To drop a used syringe tip without touching it, the user presses a key low on the front of the dispenser. The key must spread two hooks that hold the tip. In mm: x from the centre plane, y back from the tip's axis, z above the handle's foot.

- Front shell: oval opening 19.9 wide and 23.7 high, centred at z 15.2, face at y −16.5.
- Pivot: two ribs at x ±5.7 to 7.0 with open notches 2.6 wide, centred at y −13.1, z 28.2. The front shell closes them.
- Hooks: inner front edges at x ±10.8, y −5.5. Each must move 1.3 outward at z 14. Their springs return the key.
- Stops: ribs at x ±5.6 to 6.8, y −7.4, reached after 8.5°.
- Tip flange: 24 across, z 6 to 10; the pressed key must clear it.

The thumb may press with 30 N at z 9. The key is wiped with 70% ethanol. Yearly need: 20,000.

Pressing the key turns it 8.5° about its upper end, and that small motion has to spread both hooks. At z 14 it moves back 14.1 × sin 8.5° = 2.1 mm. Two prongs with 32° wedge faces turn this into 2.1 × tan 32° = 1.3 mm outward.

I mould thumb face, yoke and trunnions as one piece in PC-ABS. The mould parts through the trunnions, which are 2.4 mm across and simply lie in the open notches.

The cap is an oval, 19.4 × 23.2 mm, with 0.25 mm of play all round. It narrows toward the front, so the gap widens at the sides and top as the key goes in. At the bottom the turn carries the cap down, and the gap shrinks from 0.65 to 0.3 mm but stays open. Its thumb face is a hollow curve, and 1.8 mm side walls are cored from behind. The thumb face is 1.8 mm only from front to back: square to its slope it is 1.4 mm thick at z 9, and about 1 mm at its rounded lower edge.

At the stop, 30 N on the thumb face puts 30 × 19.2/15.4 = 37 N on the yoke's lower edge. The yoke is therefore 2.6 mm thick, and a web ties it to the face. The cap's lower rear edge is cut back to clear the flange.

The model, in CadQuery:

```python
"""Eject key."""

from math import radians, sqrt, tan
import cadquery as cq

DRAFT = 0.6
WALL = 1.8
HOOK_W = 11
CATCH = 1
KEY_Z, KEY_OVAL, KEY_RAMP = 15.2, (9.7, 11.6), [(-19.2, 28), (-21.2, 15), (-30.5, 3.5)]
KEY_Y = -13.1
KEY_PIVOT = 28.2
TRUNNION_D = 2.4
TRUNNION_W = 13
YOKE_Z = (12.8, 15.4)
YOKE_BACK = -9.6
WEDGE = 32
FLANGE_D = 24


def rib(x0, x1, z0, z1, top, root):
    """A drafted bar along y, of that size at y = top. Subtracted, it is a pocket with its floor there."""
    spread = 2 * abs(root - top) * tan(radians(DRAFT))
    return (
        cq.Workplane("XZ", origin=((x0 + x1) / 2, top, (z0 + z1) / 2))
        .rect(x1 - x0, z1 - z0)
        .workplane(offset=top - root)
        .rect(x1 - x0 + spread, z1 - z0 + spread)
        .loft(ruled=True)
    )


def across(points, width):
    """A side profile of (y, z) points, extruded evenly about x = 0."""
    return cq.Workplane("YZ", origin=(-width / 2, 0, 0)).polyline(points).close().extrude(width)


def key_cap(inset):
    cap = (
        cq.Workplane("XZ", origin=(0, KEY_Y, KEY_Z))
        .ellipse(KEY_OVAL[0] - inset, KEY_OVAL[1] - inset)
        .workplane(offset=KEY_Y + 32)
        .ellipse(KEY_OVAL[0] - 2.2 - inset, KEY_OVAL[1] - 2.2 - inset)
        .loft()
    )
    ramp = [(y + inset, z) for y, z in KEY_RAMP]
    front = (
        cq.Workplane("YZ", origin=(-12, 0, 0))
        .moveTo(*ramp[0])
        .threePointArc(ramp[1], ramp[2])
        .lineTo(-35, KEY_RAMP[2][1])
        .lineTo(-35, KEY_RAMP[0][1])
        .close()
        .extrude(24)
    )
    return cap.cut(front)


def key_relief():
    """Keeps the pressed key clear of the tip's flange."""
    return across([(KEY_Y - 3.1, 2), (KEY_Y - 2.6, 5.8), (KEY_Y + 0.4, 12), (KEY_Y + 0.4, 2)], 30)


y, rise = -HOOK_W / 2, tan(radians(WEDGE))
x = sqrt((FLANGE_D / 2 + 0.05 + CATCH) ** 2 - y ** 2) - CATCH - 0.03
prong = [(13, KEY_Y), (12.9, y - (12.9 - x) / rise), (x - 0.5 * rise, y + 0.5), (9.5, y + 0.5), (9.2, YOKE_BACK)]  # its wedge spreads a hook by the front edge
yoke = (
    cq.Workplane("XY", origin=(0, 0, YOKE_Z[0] - 1))
    .polyline(prong + [(-u, v) for u, v in prong[::-1]])
    .close()
    .extrude(5)
    .intersect(rib(-14, 14, *YOKE_Z, 0, KEY_Y))
)
hollow = key_cap(WALL).cut(rib(-12, 12, YOKE_Z[0] - 0.15, YOKE_Z[1] + 0.15, KEY_Y, -30))
key = key_cap(0).faces("<Y").edges().fillet(2).cut(hollow).cut(key_relief()).union(yoke)

# neck and trunnions
for half in (-1, 1):
    key = key.union(rib(-3, 3, KEY_PIVOT - 3, KEY_PIVOT, KEY_Y + half, KEY_Y))
key = key.union(
    cq.Workplane("YZ", origin=(-TRUNNION_W / 2, KEY_Y, KEY_PIVOT))
    .circle(TRUNNION_D / 2)
    .extrude(TRUNNION_W)
)

result = key
```
